Two springy feelers stand on a toy insect's head, and this part holds their roots where the head's two halves meet. The datum is the middle of the slot's mouth; depths run down into the head.
- The closed head leaves a slot 2.65 mm wide and 6.3 mm long across the joint. From 1.9 to 3.6 mm deep it widens to a pocket of 5.05 x 7.3 mm.
- The head's surface falls 9 degrees across the slot's width, and the part should lie flush with it.
- The feelers are 0.8 mm nylon filaments, 1.8 mm either side of the joint. Each root bends into a hook 1.5 mm long that points toward the joint.
- A child will tug the feelers upward and twist them. They must neither pull out nor turn.
- The part goes into one half before the other closes. 100,000 are needed a year.

The head can trap the part, so it needs no fastening of its own: a plate below and a narrower ridge above, in injection-moulded ABS. The plate is 4.9 x 7 mm and 1.5 mm thick. It fills the pocket with 0.15 mm to spare across its width, and cannot rise through the slot. The ridge is 2.5 x 6 mm, and its top is cut at 9 degrees to lie flush.

Two 0.95 mm holes, 1.8 mm either side of the middle, let the filaments through from below. The hooks are wider than the holes, so a tug pulls them against the part. A groove 0.95 mm wide and 1.3 mm deep joins the holes underneath. The hooks lie in it and cannot turn.

Holes and groove all run along the ridge's height, so straight pins form them in a tool without side cores.

The part in CadQuery (millimetres):

```python
"""Antenna holder. Z runs along the antennae's roots; the ridge lies flush in the head's seam."""

import cadquery as cq

SLIP = 0.15  # a pocket, slot or socket is this much larger than what it locates
ANTENNA_OUT = 1.8
ANTENNA_D = 0.8
ANTENNA_SEAT = ANTENNA_D + SLIP
HOOK_GROOVE_H = 1.3
HOLDER_L, HOLDER_W, HOLDER_T = 7, 4.9, 1.5
RIDGE_L, RIDGE_W, RIDGE_H, RIDGE_SLOPE = 6, 2.5, 2.0, 9

holder = (
    cq.Workplane("XY", origin=(0, 0, -RIDGE_H))
    .circle(HOLDER_L / 2)
    .extrude(-HOLDER_T)
    .intersect(cq.Workplane("XY").box(HOLDER_W, 2 * HOLDER_L, 4 * RIDGE_H))
)

ridge = (
    cq.Workplane("XY", origin=(0, 0, -RIDGE_H))
    .rect(RIDGE_W, RIDGE_L)
    .extrude(RIDGE_H + 1)
    .edges("|Z")
    .fillet(0.2)
)
slope = (
    cq.Workplane("XY")
    .box(2 * HOLDER_W, 2 * HOLDER_L, 2, centered=(True, True, False))
    .rotate((0, 0, 0), (0, 1, 0), RIDGE_SLOPE)
)
holder = holder.union(ridge.cut(slope))

seats = (
    cq.Workplane("XY")
    .pushPoints([(0, y) for y in (-ANTENNA_OUT, ANTENNA_OUT)])
    .circle(ANTENNA_SEAT / 2)
    .extrude(2 * RIDGE_H, both=True)
)
groove = (
    cq.Workplane("XY", origin=(0, 0, -RIDGE_H - HOLDER_T))
    .slot2D(2 * ANTENNA_OUT + ANTENNA_SEAT, ANTENNA_SEAT, 90)  # keeps the hooks from turning
    .extrude(HOOK_GROOVE_H)
)

result = holder.cut(seats).cut(groove)
```
